- Function: turns a knob's motion into the lift of a long needle in a lamp's water valve, and seals the top of the water way.
- Datum: the end face of the gland nut above the stem's head. This face is the opening stop.
- The gland's 1/4-20 UNC thread lies 14.7 to 23.2 mm above the datum. Below the datum is an 8 mm bore, 11.3 mm deep.
- Lift: 3.2 mm, in 2.5 turns.
- When shut, the needle's 4 mm shoulder is 10.2 mm below the datum. Its 3.06 mm knurled end is 8 mm long.
- The knob's bore is 4.5 mm, 10 mm deep. Its underside is 38.2 mm above the datum when shut.
- A heavy hand gives 0.6 N m, which is about 470 N of thrust.
- The setting must hold by friction. Wet service; 200 a year.

Stainless 303 resists the water and turns well. The stem is machined from bar on a centre, with head, groove and thread in one chucking so that the seal runs true to the thread.

The head is 7.9 mm across and 7 mm long. When shut, its top is 3.2 mm below the gland, which sets the lift. A 5.6 mm groove holds a 5.5 × 1.5 O-ring in a 1.2 mm gap, squeezed by 20%. That seals the bore and holds the setting.

A 3 mm socket, 9 mm deep, takes the needle's knurled end. The groove over this socket leaves about as much metal as the thread's root, and sees 470 N / 17.6 mm² = 27 MPa in thrust.

The thread is 30 mm long and stays through the gland over the whole lift. Above it a 4.56 mm end, 9 mm long, is knurled and pressed into the knob; 0.6 N m twists it to about 32 MPa.

The part in FreeCAD (millimetres):

```python
"""Valve stem. Threaded above; the head below carries the packing and the needle, and the knurled end takes the knob.

The origin is the middle of the head's lower face, z up; when shut, the datum (the gland's end face) is at z = 10.2.
lid_top, boss_z, stem_z and knob_z are heights above the lamp's underside; the boss holds the gland and has the 8 mm bore.
"""

import FreeCAD as App
import Part
from FreeCAD import Vector

edge = 0.3  # broken edge
knurl_press = 0.06  # a knurled end is this much larger than its hole
lid_top = 210.8
boss_h = 5.7
boss_bore = 8
gland_screw = 10.7
gland_nose = 4
stem_d, stem_pitch, stem_turns = 6.35, 1.27, 2.5  # 1/4-20 UNC
piston_d = 7.9
piston_l = 7
groove_d = 5.6
groove_w = 2
needle_bore = 3
needle_depth = 9
knob_z = 240
knob_bore = 4.5
knob_grip = 9
boss_z = lid_top + boss_h  # its top
ledge_depth = gland_screw + gland_nose  # where the gland's nose bears in the boss
lift = stem_turns * stem_pitch
stem_z = boss_z - ledge_depth - lift - piston_l  # shut
stem_l = knob_z - stem_z


def make_ring(d, bore, h, z):
    ring = Part.makeCylinder(d / 2, h, Vector(0, 0, z))
    return ring.cut(Part.makeCylinder(bore / 2, h, Vector(0, 0, z)))


def chamfer_end(rod, z, size):
    return rod.makeChamfer(size, [e for e in rod.Edges if abs(e.CenterOfMass.z - z) < 1e-6])


piston = chamfer_end(Part.makeCylinder(piston_d / 2, piston_l), 0, edge)
shank = Part.makeCylinder(stem_d / 2, stem_l - piston_l, Vector(0, 0, piston_l))
shank = chamfer_end(shank, stem_l, 2 * edge)
knob_end = Part.makeCylinder((knob_bore + knurl_press) / 2, knob_grip, Vector(0, 0, stem_l))
knob_end = chamfer_end(knob_end, stem_l + knob_grip, edge)

stem = piston.fuse(shank).fuse(knob_end)
stem = stem.cut(make_ring(boss_bore, groove_d, groove_w, (piston_l - groove_w) / 2))
stem = stem.cut(Part.makeCylinder(needle_bore / 2, needle_depth))

result = stem.removeSplitter()
Part.show(result)
```
